Please draw the metal core of a prosthetic hand's index finger. Origin: its pivot; x forwards, y to the back of the hand.

- Pivot shaft, 4.97 mm, to be bonded in.
- Drive pin, 4 mm, at 12 mm and -40°. It turns the finger.
- The pivot's bush ends 0.8 mm below the chassis face, in an 8.5 mm hole. The finger must run on that bush and clear the chassis.
- Rubber tip pad, centred at (61.0, -26.7) and pointing to -62°. Its slot is 3.8 x 4.8 mm, the longer side in the plane of motion, from 6 mm behind that centre to 2 mm ahead.

A silicone skin leaves these half depths round the finger's centre line: 8.6 at (29, -4), 8.1 at (39, -6), 7.5 at (49, -11) and 6.7 at (56, -19).

In a fall this finger may take 9 N m about its pivot. Keep it light. Sweat may creep in. 150 a year.

All the loads named lie in the plane of motion, so a flat plate on edge suits them. I mill it 4 mm thick from 7075-T6 and anodise it against sweat.

The outline follows the skin's centre line, 12 to 14.4 mm deep along the middle and thinning to a 5 mm tang. The tang is 0.2 mm larger than the pad's slot both ways, so the pad grips it. Four holes of 6 and 7 mm take out weight near the neutral line.

The weakest place is the first hole, where the plate is 12.6 mm deep with 6 mm missing. In the fall the pad sees 9 / 0.052 = 173 N, and 39 mm behind it that makes 6.8 N m, or about 72 MPa. The alloy bears several times that.

A hub 7.4 mm wide and 0.9 mm high reaches into the chassis to the bush. The drive pin's hole is 4.02 mm, and the shaft's 5 mm, which leaves 0.03 mm for the bonding compound.

CAD program (OpenSCAD, mm):

```openscad
// Index finger.

$fn = 96;
eps = 0.01;

// Centres along the digit, from its knuckle to its tip
INDEX = [[373, 4.5], [383, 4.5], [393, 3], [402.5, -2], [410, -10],
         [415, -18], [418, -24], [420, -27.5]];

function polar(radius, angle) = radius * [cos(angle), sin(angle)];
function heading(way) = atan2(way.y, way.x);
function unit(v) = v / norm(v);

PRESS = 0.02;  // the drive pin's hole over its pin
LEAD = 0.3;  // lead-in chamfers
FINGER_BEARING = [5, 10, 4];
BODY_X = 273.5;
BODY_WEB = 8;
RING_FLANGE = 1.5;
BASE_X = BODY_X + BODY_WEB + 2 * RING_FLANGE;
BASE_THICK = 5.5;
FOOT_X = BASE_X + BASE_THICK;
SPUR_MODULE = 0.5;
SPUR_PINION_TEETH = 16;
SPUR_WHEEL_TEETH = 64;
SECTOR_MODULE = 0.8;
PINION_TEETH = 10;
SECTOR_TEETH = 48;
PINION_WAY = 58;
FINGER_WAY = 7;
GEARBOX_AT = [30, -11];
PINION_AT = GEARBOX_AT + polar(SPUR_MODULE * (SPUR_PINION_TEETH + SPUR_WHEEL_TEETH) / 2, PINION_WAY);
FINGER_AT = PINION_AT + polar(SECTOR_MODULE * (PINION_TEETH + SECTOR_TEETH) / 2, FINGER_WAY);
CRANK = 12;
FINGER_CRANK_WAY = -40;
DRIVE_PIN_D = 4;
DRIVE_PIN = polar(CRANK, FINGER_CRANK_WAY);
FINGER_THICK = 4;
FINGER_HUB = 0.9;
PAD_BACK = 6;
PAD_FROM_TIP = 11;
PAD_SHIFT = 0.3;
TANG = 5;
TANG_END = 2;
HUB_D = 7.4;

// The stations of the digit's metal: its centre and half its depth at each.
halves = [6, 6.6, 7.2, 6, 3.8];
stations = [for (k = [0:len(halves) - 1]) [INDEX[k] - [FOOT_X, 0] - FINGER_AT, halves[k]]];

// Where the digit's pad sits, toward the side that pinches, and the way it points.
tip = INDEX[7] - [FOOT_X, 0] - FINGER_AT;
way = unit(INDEX[7] - INDEX[5]);
pad_at = tip - way * PAD_FROM_TIP + polar(PAD_SHIFT, heading(way) - 90);

// The arc that rounds corner p, between its neighbours a and b.
function rounded(a, p, b, r) =
    let (u = unit(a - p),
         v = unit(b - p),
         half = acos(u * v) / 2,
         centre = p + unit(u + v) * r / sin(half),
         start = heading(p + u * r / tan(half) - centre),
         sweep = (180 - 2 * half) * sign(cross(-u, v)),
         steps = max(2, ceil(abs(sweep) * $fn / 360)))
    [for (i = [0:steps]) centre + polar(r, start + sweep * i / steps)];

module digit_plan() {
    line = concat([[[0, 0], 5.5]], stations,
                  [[pad_at - way * (PAD_BACK + 0.5), TANG / 2], [pad_at + way * TANG_END, TANG / 2]]);
    last = len(line) - 1;
    across = [for (k = [0:last])
        polar(line[k][1], 90 + heading(k > len(stations) ? way : line[k + 1][0] - line[max(k - 1, 0)][0]))];
    radii = [for (k = [0:last]) k == last ? 0.8 : k >= 2 && k <= last - 2 ? 12 : 0];
    corners = concat([for (k = [0:last]) [line[k][0] - across[k], radii[k]]],
                     [for (k = [last:-1:0]) [line[k][0] + across[k], radii[k]]]);
    n = len(corners);
    polygon([for (k = [0:n - 1])
        let (p = corners[k][0], r = corners[k][1])
        each r > 0 ? rounded(corners[(k + n - 1) % n][0], p, corners[(k + 1) % n][0], r) : [p]]);
}

module finger_plan() {
    digit_plan();
    hull() {
        circle(6.2);
        translate(DRIVE_PIN) circle(4.2);
        translate(stations[0][0]) circle(stations[0][1] + 0.3);
    }
}

// A hole up from mouth to floor, with its lead-in.
module bore(at, d, mouth, floor, lead = 0) {
    translate([at.x, at.y, mouth - eps]) {
        cylinder(d = d, h = floor - mouth + 2 * eps);
        if (lead > 0)
            cylinder(r1 = d / 2 + lead + eps, r2 = d / 2, h = lead + eps);
    }
}

difference() {
    union() {
        linear_extrude(FINGER_THICK) finger_plan();
        translate([0, 0, -FINGER_HUB]) cylinder(d = HUB_D, h = FINGER_HUB + eps);
    }
    bore([0, 0], FINGER_BEARING[0], -FINGER_HUB, FINGER_THICK, LEAD);
    bore(DRIVE_PIN, DRIVE_PIN_D + PRESS, 0, FINGER_THICK, LEAD);
    // lightening
    for (s = stations)
        if (s[1] > 4)
            bore(s[0], s[1] > 6 ? 7 : 6, 0, FINGER_THICK);
}
```
